A cross member ties the two side plates of a small underwater vehicle together at the upper stern and carries the guide for its tether. Measure from the middle of its axis.

- The plates' inner faces stand 530 mm apart. Each has a hole for an M6 screw on the axis.
- A 5 mm pin stands 8 mm proud of each plate, 8 mm below the axis, to stop rotation.
- The tether guide hangs underneath on two M5 screws, put in from below 48 mm to each side of the middle. Its seat will be cut to suit this part.
- The tether pulls with up to 100 N, as much as 50 mm from the axis, aft or upward.
- Fresh water, down to 100 m.
- 5 a year.

The tether can twist this member with 100 N x 50 mm = 5 N m. Shared by two pins 8 mm off the axis, that is about 310 N a pin, which a 5 mm steel pin carries easily. So the ends only need a good hole for it.

That hole sets the diameter. It is 5.1 mm wide and 8 mm off centre, so it reaches 10.55 mm from the axis. A 20 mm bar would be cut open; 25 mm leaves almost 2 mm of metal outside it. Bending is small: 50 N x 217 mm on each side gives about 9 MPa, even at the screw holes.

I saw 25 mm round bar in 6061-T6 to 530 mm. Each end is tapped M6, 18 mm deep, and drilled 9 mm deep for the pin. Two M5 threads, 14 mm deep, enter from below at ±48 mm. Nothing else needs machining.

CAD program (CadQuery, mm):

```python
"""Stern rod."""

import cadquery as cq

UP = (0, 0, 1)
SIDES = (-1, 1)
PITCH = {2: 0.4, 3: 0.5, 4: 0.7, 5: 0.8, 6: 1, 10: 1.5}
WIDTH = 560
PLATE_T = 15
INSIDE = WIDTH / 2 - PLATE_T
SPAN = 2 * INSIDE
ROD_D = 25
CLOCK_PIN = (5, 16)
CLOCK_R = 8
TETHER_SCREW_Y = 48


def plain(mouth, along, d, depth):
    plane = cq.Plane(origin=mouth, xDir=(1, 0, 0), normal=along)
    return cq.Workplane(plane).circle(d / 2).extrude(depth)


def tapped(mouth, along, size, depth):
    """Tapped hole; a blind one is drilled three pitches deeper."""
    step = PITCH[size]
    drilled = plain(mouth, along, round(size - step, 1), depth + 3 * step)
    return drilled.union(plain(mouth, along, size, depth))


bar = cq.Workplane("XZ").circle(ROD_D / 2).extrude(SPAN / 2, both=True)

for s in SIDES:
    bar = (
        bar.cut(tapped((0, s * SPAN / 2, 0), (0, -s, 0), 6, 18))
        .cut(tapped((0, s * TETHER_SCREW_Y, -ROD_D / 2), UP, 5, 14))
        .cut(plain((0, s * INSIDE, -CLOCK_R), (0, -s, 0), CLOCK_PIN[0] + 0.1, CLOCK_PIN[1] / 2 + 1))
    )

result = bar
```
